- Part of an eight-pole servo motor's rotor: it fills the space between the shaft and the ring magnets, and closes the magnetic circuit behind them.
- Shaft seat: 16.04 mm, solid carbon steel. The sleeve must stay put without a key.
- Magnets: two rings, each 23 mm bore and 23 mm long, bonded on end to end. They are slid on from the rear.
- A flat ring 2 mm thick touches each end of the sleeve.
- Torque 3.05 N m peak, either way; 6000 rpm.
- Magnet flux density: reckon with 1 T.
- 20,000 a year.

The sleeve is a plain tube, 46 mm long like the two magnets, so it is turned from steel tube. Bore and magnet seat are cut in one chucking, which keeps the magnets true to the shaft.

A 16 mm bore on the 16.04 mm seat gives a press of 0.04 mm. The contact pressure is about 134 MPa, and friction holds far more than 3.05 N m. The price is stress: about 390 MPa of hoop tension at the bore, or 470 MPa combined. Plain carbon steel as rolled would yield, so I take 42CrMo4, quenched and tempered.

The outside is turned to 22.9 mm, and the press on the shaft swells it by 0.028 mm to about 22.93 mm. In the magnets' 23 mm bore that leaves 0.036 mm all round for the adhesive. The wall is then 3.45 mm. Half a pole is 4.5 mm wide there, so 1 T from the magnets becomes 4.5/3.45 = 1.3 T in the sleeve, short of saturation.

Both ends of the bore are chamfered for pressing. The rear edge outside has a 0.3 mm chamfer to lead the magnets on.

The model, in CadQuery:

```python
"""Rotor sleeve."""

import cadquery as cq

LEAD_IN = 0.4
SHEET_T = 0.5
SHEETS = 92
STACK_L = SHEET_T * SHEETS
SLEEVE_BORE = 16
SLEEVE_D = 22.9
EDGE = 0.3

sleeve = (
    cq.Workplane("XY")
    .circle(SLEEVE_D / 2)
    .circle(SLEEVE_BORE / 2)
    .extrude(STACK_L)
    # The chamfered start of the outside diameter
    .faces("<Z")
    .edges(cq.selectors.RadiusNthSelector(-1))
    .chamfer(EDGE)
    # The lead-in at both ends of the bore
    .edges("%CIRCLE")
    .edges(cq.selectors.RadiusNthSelector(0))
    .chamfer(LEAD_IN)
)

result = sleeve
```
